- The base of an upright sheet channel that holds the fixed end of a cable chain on a drill.
- Datum: the axis of a cable gland that stands on a 20 mm aluminium bridge; x points to the rear.
- The gland is 22 mm across its corners, and its 9.6 mm cable rises inside the channel, runs through the chain and ends in a 36 mm coupling.
- Channel: 2 mm aluminium 5052, 34 mm wide, from x −10.5 to 15.5, open to the front, 241 mm tall.
- The bridge has two M5 threads at x 4, 26 mm to each side.
- Load: a branch that pulls sideways with 50 N at the channel's top.
- Rain and mud. The channel must come off without cutting the cable's gland loose.
- 10 a year.

The channel is too thin to be screwed down by its own edge, so it is welded to a flat plate that takes the screws. The plate is 5 mm 5052, the same alloy as the channel.

A 23 mm hole in the middle drops over the gland with 0.5 mm of room at its corners, so the gland stays on the bridge when the channel is lifted. A closed hole would ring the cable, and the 36 mm coupling doesn't pass through 23 mm, so the channel couldn't come off until the coupling was unwired. A slot 11 mm wide therefore runs from the hole to the front edge and lets the 9.6 mm cable out on the channel's open side. The channel's walls stand just outside that hole, with 5.5 mm of plate behind the rear one for the weld.

The plate is 42 × 66 mm. Two 5.5 mm holes lie outside the channel, where a key reaches the screws. A pull of 50 N at the top gives 12 N·m at the base, or about 240 N in one screw at 52 mm spacing, which is little for an M5. The outline and holes are one laser cut.

The part in OpenSCAD (millimetres):

```openscad
// Trough foot.

$fn = 96;

CLEAR_5 = 5.5;
DECK_T = 5;
CHAIN_LOOP_X = [-442, -316];
CHAIN_LOOP_Y = -115;
TROUGH_SCREW_Y = 26;
CORD_GLAND = [-320, CHAIN_LOOP_Y];

TROUGH_SCREWS = [for (s = [-1, 1]) [CHAIN_LOOP_X[1], CHAIN_LOOP_Y + s * TROUGH_SCREW_Y]];

function here(points) = [for (p = points) p - CORD_GLAND];

module rounded_rectangle(size, r) {
    offset(r = r)
        square([size[0] - 2 * r, size[1] - 2 * r], center = true);
}

module pierce(points, d) {
    for (p = points)
        translate(p)
            circle(d = d);
}

module trough_foot() {
    linear_extrude(height = DECK_T)
        difference() {
            rounded_rectangle([42, 2 * TROUGH_SCREW_Y + 14], 5);
            pierce([[0, 0]], 23);
            translate([-21, 0])  // a slot from the hole to the front edge lets the cable out
                square([42, 11], center = true);
            pierce(here(TROUGH_SCREWS), CLEAR_5);
        }
}

trough_foot();
```
